Eight identical spacers join the two main plates of a quadcopter.

- Distance between the plates: 28 mm.
- An M3 screw enters each end through the plate. It reaches 5.5 to 7.5 mm into the lower end and 6 mm into the upper.
- The lower screws of four spacers also hold the rotor arms. Each shares a pull of about 310 N with a second screw beside it.
- While the first screw is driven the spacer stands free, and the assembler must be able to stop it from turning.
- On two spacers, a soft sleeve with a 5.8 mm bore is pushed over the top end by hand and must stay there.
- On two others, a cable tie binds a 5 mm battery lead to the middle.
- A neighbouring part stands 5 mm from the axis of some.
- Low mass matters. 24,000 a year, used outdoors.

At 24,000 a year, a round part turned from bar is the cheapest form that gives square ends and true threads. Aluminium 6061-T6 keeps it light, and black anodising protects it outdoors.

Both ends are 6 mm in diameter and knurled over 6 mm. That gives fingers or pliers a hold against the screw's torque, and the 5.8 mm sleeve grips it by 0.2 mm. Between them the waist is 5 mm, which saves mass and gives the cable tie a place between two thicker ends. A short slope joins each end to the waist.

A 2.5 mm hole runs right through, so each end can be drilled half way. It is tapped M3 to 9 mm from both ends, at least 1.5 mm deeper than the longest screw reaches. Where the thread runs into the waist, 1 mm of wall is left. The part is the same both ways up, so it can't be fitted wrongly.

The model, in OpenSCAD:

```openscad
// Column.

$fn = 96;
eps = 0.01;

M3 = 3;
COLUMN_H = 28;
COLUMN_D = 5;
COLUMN_THREAD = 9;
COLUMN_DRILL = 2.5;
COLUMN_CHAMFER = 0.3;
// both ends are thicker, and knurled to be held against the screws' torque; the slope to the waist
KNURL_D = 6;
KNURL_L = 6;
KNURL_RUN = 1.2;

end = [
    [0, 0],
    [KNURL_D / 2 - COLUMN_CHAMFER, 0],
    [KNURL_D / 2, COLUMN_CHAMFER],
    [KNURL_D / 2, KNURL_L],
    [COLUMN_D / 2, KNURL_L + KNURL_RUN]
];

module column() {
    difference() {
        rotate_extrude()
            polygon(concat(end, [for (i = [len(end) - 1 : -1 : 0]) [end[i][0], COLUMN_H - end[i][1]]]));
        translate([0, 0, -eps])
            cylinder(d = COLUMN_DRILL, h = COLUMN_H + 2 * eps);
        for (z = [-eps, COLUMN_H - COLUMN_THREAD])
            translate([0, 0, z])
                cylinder(d = M3, h = COLUMN_THREAD + eps);
    }
}

column();
```
